Background: in a soldering robot, the lifting carriage runs inside the housing and the arm with the iron runs outside. This part joins them through a slot in the wall.

Requirements, from the midpoint between the two arm screws:
- Carriage and arm face each other 5 mm apart. Each has an upright groove, 9.06 mm wide and 1 mm deep. The arm's groove reaches 30 mm up, and runs out at the arm's lower edge 26 mm down.
- Two M4 screws, 17 mm above and below the midpoint, run from the arm into the carriage.
- The slot in the wall is 11 mm wide. At the top of travel it ends 26.8 mm above the midpoint.
- The iron stands 111 mm in front. It pushes up with 15 N in work, and with 200 N if the drive runs into an obstacle.
- The arm must not tilt on its screws.
- Yearly need: 400.

Screws alone would let the arm tilt in their clearance holes, so the spacer is also a key. It is a bar 9 mm wide that sits in both grooves with 0.06 mm of play. Its thickness is the 5 mm gap plus two groove depths: 7 mm. In the wall's slot it has 1 mm on each side.

A longer key tilts less, but the slot's upper end limits it. At 46 mm long it stops 3.8 mm short of that end, and well within the arm's groove.

The worst push gives 200 N × 111 mm = 22 N·m. If the flanks carried all of it, without help from the screws' friction, they would see about 50 MPa on average. Aluminium 6061-T6 bears that. The piece is milled from both sides and anodised, with 2 mm corner radii and two 4.5 mm holes for the screws.

The model, in build123d:

```python
"""Arm spacer."""

from build123d import *

UP = (0, 0, 1)
LEFT = (-1, 0, 0)
CLEAR = {2: 2.4, 2.5: 2.9, 3: 3.4, 4: 4.5, 5: 5.5}
SPACER_W, SPACER_H, SPACER_T, ARM_SCREW_ZS = 9, 46, 7, (-17, 17)


def at(point, way=UP, x=None):
    """The place at a point whose z axis points the given way."""
    return Plane(origin=Vector(point), x_dir=x, z_dir=way).location


def across_x(x):
    """Sketch plane (y, z); it extrudes to the right."""
    return Plane.YZ.offset(x)


def boss(way, points, d, height, mode=Mode.ADD):
    with Locations(*[at(p, way) for p in points]):
        Cylinder(d / 2, height, align=(Align.CENTER, Align.CENTER, Align.MIN), mode=mode)


def holes(way, points, d, depth):
    """Holes into the face that looks the given way."""
    boss(-Vector(way), points, d, depth, Mode.SUBTRACT)


with BuildPart() as part:
    with BuildSketch(across_x(0)):
        RectangleRounded(SPACER_W, SPACER_H, 2)
    extrude(amount=SPACER_T)
    holes(LEFT, [(0, 0, z) for z in ARM_SCREW_ZS], CLEAR[4], SPACER_T)

result = part.part
```
